A plastic sleeve guides the moving stem of a vacuum interrupter and keeps it from twisting the bellows. The sleeve can't stand the brazing furnace, so it is fitted afterwards, onto this part.

- Below: the closed end of a can in 0.8 mm sheet, 41.6 mm across with a 22.5 mm hole. This part is joined to it in the furnace. The sheet is the vacuum's wall and must not be pierced or pressed.
- Sleeve: its shank, 21.9 mm across, passes down through this part. Its flange, 38 mm across and 2.5 mm thick, lies on top, with a 0.8 mm radius between shank and flange.
- Two M4 × 8 screws, opposite each other on a 30 mm circle, hold the flange.
- The finished interrupter is pushed up from below, this end first, until its can stands in a 42.5 mm hole. Its ceramic, 52 mm across, stays below.
- Transformer oil at up to 100 °C.
- 1,800 pieces a year.

What's missing on the can is thread: 0.8 mm sheet can't hold a screw. This ring supplies it. It is turned from stainless steel tube, which stands both furnace and oil, and brazed onto the can.

The thickness is 6 mm. The screws reach 8 − 2.5 = 5.5 mm into it, so they get nearly the full depth and still stop 0.5 mm short of the vacuum's wall.

The bore is 22 mm, which centres the sleeve's shank with 0.05 mm all round. A 1 mm chamfer at its top leads the sleeve in and clears the 0.8 mm radius under its flange, so the flange lies flat.

The outside is 38 mm, like the flange, and passes the 42.5 mm hole ahead of the can. The screws' circle lies midway between bore and rim, with 2 mm of metal on either side of each thread below the chamfer.

The model, in FreeCAD:

```python
"""Guide seat."""

import math

import FreeCAD as App
import Part
from FreeCAD import Vector

GLAND_D, GLAND_BORE, GLAND_CIRCLE, GLAND_SEAT_T = 38, 22, (30, 2, 90), 6  # the stem's guide and its seat


def circle_of(place, diameter, count, start=0):
    angles = [math.radians(start + k * 360 / count) for k in range(count)]
    return [place + Vector(math.cos(a), math.sin(a), 0) * (diameter / 2) for a in angles]


def holes(places, diameter, depth):
    return [Part.makeCylinder(diameter / 2, depth, place - Vector(0, 0, depth)) for place in places]


def seats(places, diameter, depth, lead=1):
    """Bores with a lead-in."""
    cones = [
        Part.makeCone(diameter / 2, diameter / 2 + lead + 0.5, lead + 0.5, place - Vector(0, 0, lead))
        for place in places
    ]
    return holes(places, diameter, depth) + cones


top = Vector(0, 0, GLAND_SEAT_T)

p = Part.makeCylinder(GLAND_D / 2, GLAND_SEAT_T)
for tool in seats([top], GLAND_BORE, GLAND_SEAT_T):
    p = p.cut(tool)
for tool in holes(circle_of(top, *GLAND_CIRCLE), 4, GLAND_SEAT_T):
    p = p.cut(tool)

result = p.removeSplitter()
Part.show(result)
```
